- One half of a split clamp that holds a drone's arm tube between two flat plates; both halves are to be the same part.
- The plates are 25 mm apart and the tube's axis lies midway.
- Tube: 16 mm outside, 1 mm wall, with a 3 mm hole facing each plate, or a 3 mm slot there that is open at the tube's end. The clamp must use it to stop the tube turning or sliding; with the open slot, only the screws' grip stops the tube sliding outward, so that it can be pulled out once they are slackened.
- Two M2.5 screws pass through plates and clamp, 10 mm to each side of the tube's axis, and draw the halves together.
- Each plate offers two blind holes, 2 mm wide and 1.2 deep, 2.8 mm to each side of the axis, to place the half before the screws go in.
- Nearby screw heads leave 12 mm along the tube.
- Worst load: 124 N square to the plates, with steady vibration, outdoors.
- 18,000 a year.

18,000 identical halves a year pay for a mould, and glass-filled nylon (PA6-GF30) keeps its grip under screw load better than plain nylon.

The half is 27 × 7 mm and stops 0.25 mm short of the tube's centre plane. A pair therefore has a 0.5 mm gap, which lets the screws squeeze the tube before the halves meet. A tapered pip, 2.9 mm at its root, enters the tube's 3 mm hole and reaches just through the 1 mm wall, so it doesn't foul wires inside. Small cones at both ends of the groove lead the tube in.

Two pegs of 2.05 mm press into the plate's 2 mm holes and keep the half in place during assembly. Three pockets in the plate face thin the thick mass above the groove, so it sinks less. Groove, pip and screw holes all release toward the split face; the outside has 1° of draft.

The model, in build123d:

```python
"""Tube clamp."""

import math
from build123d import *

TUBE_WALL = 1
WALL = 2
DRAFT, PIN_DRAFT = 1, 0.6
M25_CLEAR = 2.7
PRESS = 0.05  # interference of the pegs in the plate's holes
ARM_D = 16
CLAMP_WIDE, CLAMP_THICK, CLAMP_SPLIT, CLAMP_PITCH = 27, 7, 0.5, 20
CLAMP_POCKET, CLAMP_POCKET_Y, CLAMP_LEAD = (3.4, 3, 3.4), 5.6, 0.4
CLAMP_PIP = 3  # a pip enters a hole or slot of this size, and so keeps the tube from turning
PEG_D = 2
PEG_HIGH = 1
PEG_PITCH = 5.6
GAP = 25  # between the two plates
UP = (Align.CENTER, Align.CENTER, Align.MIN)


def lean(height, angle=DRAFT):
    return height * math.tan(math.radians(angle))


def pair(pitch):
    return (-pitch / 2, pitch / 2)


pip = True

with BuildPart() as clamp:
    with BuildSketch(Plane.XY.offset(CLAMP_SPLIT / 2)):
        RectangleRounded(CLAMP_THICK, CLAMP_WIDE, 1.5)
    extrude(amount=(GAP - CLAMP_SPLIT) / 2, taper=DRAFT)
    with Locations(Plane.YZ):
        Hole(ARM_D / 2)
    with PolarLocations(CLAMP_THICK / 2 - CLAMP_LEAD, 2), Locations(Plane.YZ):  # lead-in for the tube
        Cone(ARM_D / 2, ARM_D / 2 + 2 * CLAMP_LEAD, 2 * CLAMP_LEAD, align=UP, mode=Mode.SUBTRACT)
    if pip:
        with Locations((0, 0, ARM_D / 2 - TUBE_WALL)):
            Cone(CLAMP_PIP / 2 - 0.2, CLAMP_PIP / 2 - 0.05, TUBE_WALL + 0.1, align=UP)
    with Locations(*[(0, y) for y in pair(CLAMP_PITCH)]):
        Cone(M25_CLEAR / 2 + lean(GAP / 2, PIN_DRAFT), M25_CLEAR / 2, GAP / 2, align=UP, mode=Mode.SUBTRACT)
    with BuildSketch(Plane.XY.offset(GAP / 2)):
        RectangleRounded(*CLAMP_POCKET[:2], 0.8)
    extrude(amount=-WALL, taper=DRAFT, mode=Mode.SUBTRACT)
    with BuildSketch(Plane.XY.offset(GAP / 2)):
        with Locations(*[(0, y) for y in pair(2 * CLAMP_POCKET_Y)]):
            RectangleRounded(*CLAMP_POCKET[:2], 0.8)
    extrude(amount=-CLAMP_POCKET[2], taper=DRAFT, mode=Mode.SUBTRACT)
    with Locations(*[(0, y, GAP / 2) for y in pair(PEG_PITCH)]):
        Cylinder((PEG_D + PRESS) / 2, PEG_HIGH, align=UP)
    chamfer(clamp.edges().group_by(Axis.Z)[-1], 0.2)

result = clamp.part
```
